- Gives the crew of an underwater robot a fixed eye for tying back slack leads. It carries no lifting load.
- Welded to the flat underside of a 30 mm square 6061 frame rail, close to the rail's outer edge. It must not stand out past the rail's side face.
- Takes a cable tie or cord up to 5 mm across, threaded from the side.
- A hand pull of 200 N may come from any direction.
- Sea water, and knocks on deck.
- 60 a year.

A short piece of 6061 flat bar does this, in the same alloy as the rail it is welded to. It is sawn to 20 mm and drilled in a jig.

The section is 16 x 6 mm. The worst pull is sideways, across the 6 mm thickness. The hole's centre is 12 mm below the weld, so 200 N gives 2.4 N m on a modulus of 96 mm³, or 25 MPa. That is well within what the softened metal beside a weld can carry.

The hole is 6 mm, to pass the 5 mm cord. It sits 8 mm from the free end and midway across the width, which leaves 5 mm of metal on three sides.

CAD program (build123d, mm):

```python
"""Tie tab. Its free end is z = 0, and its top face, z = 20, is welded to the rail's underside."""

from itertools import groupby
from build123d import *

MINUS_X = (-1, 0, 0)
ON_BASE = (Align.CENTER, Align.CENTER, Align.MIN)
TIE_TAB = (6, 16, 20)


def seat(at, up, across=None):
    return Location(Plane(origin=at, x_dir=across, z_dir=up))


def plain(d, depth, along, places, **more):
    return [dict(at=at, along=along, d=d, depth=depth, **more) for at in places]


def drill(holes):
    """Cuts the holes into the piece that is being built."""
    for _, alike in groupby(holes, lambda hole: [value for key, value in hole.items() if key not in ("at", "along")]):
        hole, *others = alike
        with Locations(*[seat(each["at"], each["along"]) for each in (hole, *others)]):
            Cylinder(hole["d"] / 2, hole["depth"], align=ON_BASE, mode=Mode.SUBTRACT)
            if "tap" in hole:
                Cylinder(hole["tap"] / 2, hole["tap_depth"], align=ON_BASE, mode=Mode.SUBTRACT)
            if "countersink" in hole:
                Cone(hole["countersink"] / 2, 0, hole["countersink"] / 2, align=ON_BASE, mode=Mode.SUBTRACT)


TIE_TAB_HOLES = plain(6, TIE_TAB[0], MINUS_X, [(TIE_TAB[0] / 2, 0, TIE_TAB[1] / 2)])
size = TIE_TAB
holes = TIE_TAB_HOLES

with BuildPart() as part:
    Box(*size, align=ON_BASE)
    drill(holes)

result = part.part
```
